The electrical bay in the right side of a moulded incubator cabinet is closed by this part, which also carries the electrics. From its middle, u to the front and v up: it lies flush in a rebate of 461.6 × 529.6 mm, 1.9 mm deep, round a 424 × 492 mm opening, on six M4 threads at u ±222, v 0 and ±234, which the moulding's shrinkage can shift by 1 mm toward or from the middle. It takes a mains switch (cut-out 30.2 × 22.2) at (170, 185), an inlet (27.5 × 32) at (-170, 185), a network socket (22 × 20) at (-170, -60), a 24 V supply on M3 screws 117 × 77 apart about (-60, 95), a relay on M4 studs 47.6 apart about (120, 95) and a board on M3 standoffs 120 × 70 apart about (40, -60). The bay holds 230 V, needs room air for cooling, and the part must be earthed; 600 a year.

The bay's switch, sockets, supply, relay and board mount on one flat plate, so it can be wired on the bench and then screwed on as a unit.

I make it of 1.9 mm DC01 steel, which fills the rebate flush, conducts to earth and takes welded earth studs. The laser cuts every opening in one setting, and no bend is needed. Powder coating follows.

The six fixing holes are slots, 6.5 × 4.5 mm, that point to the panel's middle. The moulded threads move along just those lines as the cabinet shrinks, so the screws still enter.

For cooling there are two rows of 22 upright slots, 450 mm apart in height. Air enters below and leaves above, through about 22 × 100 = 2200 mm² in each row. The slots are 26 mm long but only 4 mm wide, which keeps fingers away from the mains.

Rim and vent slots are chamfered by 0.3 mm on the outer face, where hands meet them.

The part in CadQuery (millimetres):

```python
"""Side panel."""

import math
import cadquery as cq

PANEL_W = 460
PANEL_H = 528
PANEL_T = 1.9
PANEL_VENT_L = 26
EDGE_BREAK = 0.3  # on the cut edges that a hand meets, where a piece is too large to tumble
SHRINK_PLAY = 2
CLEAR = {3: 3.4, 4: 4.5, 5: 5.5, 6: 6.6, 8: 9}
PANEL_SCREWS = [(u * (PANEL_W / 2 - 8), v * (PANEL_H / 2 - 30)) for u in (-1, 1) for v in (-1, 0, 1)]
SWITCH, INLET, NETWORK, SUPPLY, RELAY, CONTROL = (170, 185), (-170, 185), (-170, -60), (-60, 95), (120, 95), (40, -60)
SWITCH_CUT, INLET_CUT, NETWORK_CUT = (30.2, 22.2), (27.5, 32), (22, 20)
SUPPLY_SCREWS = [(SUPPLY[0] + u * 58.5, SUPPLY[1] + v * 38.5) for u in (-1, 1) for v in (-1, 1)]
RELAY_PITCH = 47.6
STANDOFF_D = 4.2
CONTROL_BOARD = (130, 80)
RELAY_STUDS = [(RELAY[0] + u * RELAY_PITCH / 2, RELAY[1]) for u in (-1, 1)]
CONTROL_HOLES = [(u * (CONTROL_BOARD[0] / 2 - 5), v * (CONTROL_BOARD[1] / 2 - 5)) for u in (-1, 1) for v in (-1, 1)]


def shrink_slots(places):
    """Slots for M4 that point to the origin: the moulding's shrinkage moves its inserts along them."""
    slots = cq.Workplane("XY")
    for x, y in places:
        slots = slots.moveTo(x, y).slot2D(SHRINK_PLAY + CLEAR[4], CLEAR[4], math.degrees(math.atan2(y, x)))
    return slots.extrude(PANEL_T)


STANDOFFS = [(CONTROL[0] + u, CONTROL[1] + v) for u, v in CONTROL_HOLES]

# the rim and the vent slots are broken on the outer face, before the other openings are cut
panel = (
    cq.Workplane("XY")
    .box(PANEL_W, PANEL_H, PANEL_T, centered=(True, True, False))
    .edges("|Z")
    .fillet(4)
    .rarray(12, 450, 22, 2)  # cooling air in and out
    .slot2D(PANEL_VENT_L, 4, 90)
    .cutBlind(PANEL_T)
    .faces("<Z")
    .edges()
    .chamfer(EDGE_BREAK)
)

panel = panel.cut(shrink_slots(PANEL_SCREWS))
for places, d in ((SUPPLY_SCREWS, CLEAR[3]), (RELAY_STUDS, 4), (STANDOFFS, STANDOFF_D)):
    panel = panel.cut(cq.Workplane("XY").pushPoints(places).circle(d / 2).extrude(PANEL_T))
for place, cut in ((SWITCH, SWITCH_CUT), (INLET, INLET_CUT), (NETWORK, NETWORK_CUT)):
    panel = panel.cut(cq.Workplane("XY").moveTo(*place).rect(*cut).extrude(PANEL_T))

result = panel
```
